A cook takes out a 1.5 kg grease filter by pushing it 41 mm up a 35° slope, then swinging its lower edge down. Give the hand something to push, and let the same piece keep that lower edge from lifting while the fans run.

Datum: the filter's underside, at the upper edge of the seat it rests on. The seat runs 10 mm down the slope from there and is 1.21 mm thick. Your piece must be free of it after the 41 mm push.

The underside above the seat is slatted. Flat slats 28 mm wide are centred 69 and 14 mm to one side of the filter's middle and 41 mm to the other, with open slots between. The filter is made of 304 sheet, 0.91 mm thick.

The push is 16 N with dry, clean faces. Fingers will be greasy, and the filter is washed twice a month. Each hood has four, so 6,000 a year.

Both jobs fit in one strip of constant section, 140 mm wide, which reaches all three slats. A flat foot, 20 mm long, is spot welded to them.

Toward the seat, the strip steps down 4.5 mm and runs on as a tongue. Its tip goes 8 mm past the seat's edge, 3.3 mm below its underside. After the 41 mm push, the tip is 33 mm clear.

At the other end of the foot a wall hangs down 25 mm for the fingers to push, with a 10 mm lip to hold when drawing the filter out. With 16 N at the wall's lower edge, stress at the bend is 16 × 25 / (140 × 0.91² / 6) = 21 N/mm².

I choose 304, 0.91 mm, for washing and for easy spot welding. At 6,000 a year a multi-slide machine suits it: four bends in one pass, including a step too short for an ordinary brake die.

Greasy fingers close on the lip, and a raw sheared edge with square corners would cut them. So the four corners of the strip are rounded to 3 mm, and the finished pieces are tumbled to deburr all edges and break them by 0.2 mm.

The part in FreeCAD (millimetres):

```python
"""Filter pull. A grip under the filter. Its tongue, whose tip is y = 0, slides under the seat and holds the filter down."""

import FreeCAD as App
import Part
from FreeCAD import Vector

FILTER_T = 0.91
FILTER_R = 1
PULL_W = 140
PULL_FOOT = 20
PULL_H = 25
PULL_LIP = 10
HOOK_GAP = 4.5
HOOK_L = 13
PULL_CORNER = 3

grip = -HOOK_L - PULL_FOOT
face = [(0, -HOOK_GAP), (-HOOK_L, -HOOK_GAP), (-HOOK_L, 0), (grip, 0), (grip, -PULL_H), (grip - PULL_LIP, -PULL_H)]
back = [
    (0, -HOOK_GAP - FILTER_T),
    (-HOOK_L - FILTER_T, -HOOK_GAP - FILTER_T),
    (-HOOK_L - FILTER_T, -FILTER_T),
    (grip + FILTER_T, -FILTER_T),
    (grip + FILTER_T, -PULL_H - FILTER_T),
    (grip - PULL_LIP, -PULL_H - FILTER_T),
]

points = [Vector(-PULL_W / 2, y, z) for y, z in face + back[::-1]]
part = Part.Face(Part.makePolygon(points + points[:1])).extrude(Vector(PULL_W, 0, 0))

# the inside and the outside of each bend
inner = [face[1], back[2], back[3], face[4]]
outer = [back[1], face[2], face[3], back[4]]
for corners, radius in ((inner, FILTER_R), (outer, FILTER_R + FILTER_T)):
    middles = [Vector(0, y, z) for y, z in corners]
    edges = [e for e in part.Edges if any(e.CenterOfMass.distanceToPoint(m) < 0.01 for m in middles)]
    part = part.makeFillet(radius, edges)

# the strip's four corners, rounded for the hand; tumbling then breaks all edges by 0.2 mm
edges = []
for e in part.Edges:
    c = e.CenterOfMass
    if abs(c.x) > PULL_W / 2 - 0.01 and (c.y > -0.01 or c.y < grip - PULL_LIP + 0.01):
        edges.append(e)
part = part.makeFillet(PULL_CORNER, edges)

result = part
Part.show(result)
```
